An air regulator needs the sealing layer of its rolling diaphragm. Heights count from the floor of a 30.2 mm recess in the housing; the bell above clamps the rim at 1.6 mm and has a 25 mm bore. In the centre, a plate 18 mm in diameter with a 9 mm stud rests with its underside at 2.05 mm, and a retainer clamps the inner edge to 1.75 mm thickness. A preformed fabric ply, 0.25 mm thick, lies on top and carries the load. It runs under the plate, up its side to 3.3 mm, over in a half circle to the bell's bore, then down and out under the bell. Both its edges are turned down to a height of 0.8 mm, one round the stud, the other at 29 mm outside diameter. Air pushes from below with 8 bar, or 15 if the valve sticks, and the plate moves 0.2 mm up and 2.5 mm down. Oil mist is present; volume is 50,000 a year.

With the ply taking the tension, this layer only has to seal, follow the fold and fill the two clamped edges. Nitrile rubber stands the oil and is moulded straight onto the ply, so the two can't shift.

It is 0.8 mm thick, 1.05 with the ply. The fold spans 3.5 mm between plate and bore, so two thicknesses still leave 1.4 mm open for the air to hold it apart.

The rim ends in a bead 2 mm high with the ply and 2 mm wide. Clamped to 1.6 mm it is squeezed by 20%, and the wider recess gives the rubber room to spread.

Round the hole, a second bead makes the edge 2.05 mm thick, squeezed by 0.3 mm under the retainer. The hole is 8.4 mm, so it also grips the 9 mm stud.

The model, in CadQuery:

```python
"""Diaphragm. The rolling diaphragm's rubber, moulded onto the ply."""

import cadquery as cq

CHAMBER_R = 12.5
BEAD_H, BEAD_GLAND, BEAD_R, MEMBRANE, PLY, PISTON_R, FOLD_Z = 2, 1.6, 14.5, 1.05, 0.25, 9, 3.3
EYE_W = 1.4
EYE_H = 1
EYE_SQUEEZE = 0.3
STUD_D = 9
FREE_TRAVEL = 1  # height of the flat underside, between the two beads, above the recess floor
HEM_Z = BEAD_GLAND / 2


def fold_line(depth):
    """The diaphragm's upper face, or a line so far under it, from the hole to the rim."""
    hole, inner, outer, edge = STUD_D / 2 + depth, PISTON_R + depth, CHAMBER_R - depth, BEAD_R - depth
    floor, rim = FREE_TRAVEL + MEMBRANE - depth, BEAD_GLAND - depth
    return (
        cq.Workplane("XZ")
        .moveTo(hole, HEM_Z)
        .lineTo(hole, floor)
        .lineTo(inner, floor)
        .lineTo(inner, FOLD_Z)
        .threePointArc(((inner + outer) / 2, FOLD_Z + (outer - inner) / 2), (outer, FOLD_Z))
        .lineTo(outer, rim)
        .lineTo(edge, rim)
        .lineTo(edge, HEM_Z)
    )


hole, eye, foot = STUD_D / 2 - EYE_SQUEEZE, FREE_TRAVEL - EYE_H, BEAD_GLAND - BEAD_H
inner, outer = PISTON_R + MEMBRANE, CHAMBER_R - MEMBRANE
diaphragm = (
    fold_line(PLY)
    .lineTo(BEAD_R, HEM_Z)
    .lineTo(BEAD_R, foot)
    .lineTo(CHAMBER_R, foot)
    .lineTo(outer, BEAD_GLAND - MEMBRANE)
    .lineTo(outer, FOLD_Z)
    .threePointArc(((inner + outer) / 2, FOLD_Z + (outer - inner) / 2), (inner, FOLD_Z))
    .lineTo(inner, FREE_TRAVEL)
    .lineTo(hole + EYE_W, FREE_TRAVEL)
    .lineTo(hole + EYE_W, eye)
    .lineTo(hole, eye)
    .lineTo(hole, HEM_Z)
    .close()
    .revolve(360, (0, 0, 0), (0, 1, 0))
)

result = diaphragm
```
